We need the sheet for the stator stack of a six-pole, three-phase motor: 160 sheets make 80 mm, and 960,000 are used a year.

- Outside: an aluminium housing bored 105.0 mm, which must grip the stack. A retaining compound good for 200 °C also bonds the two.
- Inside: a rotor 59 mm across, with 0.5 mm of air round it. It puts 0.68 T in the gap, alternating at 150 Hz.
- Winding: nine coils in one layer, each spanning 60 degrees, with 27 turns of two 1.06 mm wires. They are laid in by hand, with 0.25 mm liners and 0.8 mm wedges.
- At the bottom a 5 mm dowel stands 3 mm into the housing's bore and guides the stack.
- At the top a cable duct 4.8 x 2.6 mm runs along the stack, its middle 50.1 mm from the axis.

The press gives 45 t.

Flux that alternates at 150 Hz rules out plain sheet. I use M400-50A, 0.5 mm thick, with an insulating phosphate coat to keep eddy currents within each sheet. At 960,000 a year a progressive die pays. About 1.2 m of cut edge x 0.5 mm x 450 MPa is 28 t, well inside the press.

Nine coils have eighteen sides, so there are eighteen slots. The teeth are parallel, 5.2 mm wide: 0.68 T x 10.5 / 5.2 gives about 1.4 T. The slot reaches out to 44.5 mm radius, and the copper, 48 mm², fills about half of it. The mouth is 2.4 mm, so that the wires drop in one by one.

The bore is 60 mm. The outside is 105.1 mm, for 0.1 mm of interference in the housing. Over this diameter aluminium grows about 0.0012 mm/K more than steel, so the interference is gone when both are some 83 K above room temperature, at just over 100 °C. From there the bond alone holds the stack against the motor's torque, and it must not be left out.

Two notches, 5.4 mm wide and 3.7 deep, take the dowel and the duct. Each lies behind a tooth, where the yoke is not already cut by a slot.

The model, in CadQuery:

```python
"""Stator lamination."""

import math
import cadquery as cq

STATOR_D = 105
SLOTS = 18
SHEET_T = 0.5
SHRINK_FIT = 0.1
MOTOR = dict(outside=STATOR_D + SHRINK_FIT, bore=60, mouth=2.4, tip=1, tooth=5.2, root=44.5, corner=3)
NOTCH_W = 5.4
NOTCH_DEPTH = 3.7


def slot_cutter(stator, start, end, corner):
    """Part of the slot that lies along +x, between parallel teeth."""
    half_pitch = math.radians(180 / SLOTS)

    def half_width(x):
        return x * math.tan(half_pitch) - stator["tooth"] / 2 / math.cos(half_pitch)

    return (
        cq.Workplane("XY")
        .polyline([(start, -half_width(start)), (end, -half_width(end)), (end, half_width(end)), (start, half_width(start))])
        .close()
        .extrude(SHEET_T)
        .edges("|Z")
        .edges(">X")
        .fillet(corner)
    )


def slot_start(stator):
    return stator["bore"] / 2 + stator["tip"]


slot = slot_cutter(MOTOR, slot_start(MOTOR), MOTOR["root"], MOTOR["corner"]).val()
slots = cq.Workplane("XY").polarArray(0, 0, 360, SLOTS).eachpoint(lambda loc: slot.moved(loc))

# the lower notch takes the dowel; the upper one carries the duct for the brake's leads
notches = (
    cq.Workplane("XY")
    .polarArray(STATOR_D / 2, 90, 360, 2)
    .rect(2 * NOTCH_DEPTH, NOTCH_W)
    .extrude(SHEET_T)
    .edges("|Z")
    .fillet(0.5)
)

lamination = (
    cq.Workplane("XY")
    .circle(MOTOR["outside"] / 2)
    .circle(MOTOR["bore"] / 2)
    .extrude(SHEET_T)
    .cut(slots)
    .polarArray(MOTOR["bore"] / 2, 0, 360, SLOTS)
    .rect(3 * MOTOR["tip"], MOTOR["mouth"])
    .cutBlind(SHEET_T)
    .cut(notches)
)

result = lamination
```
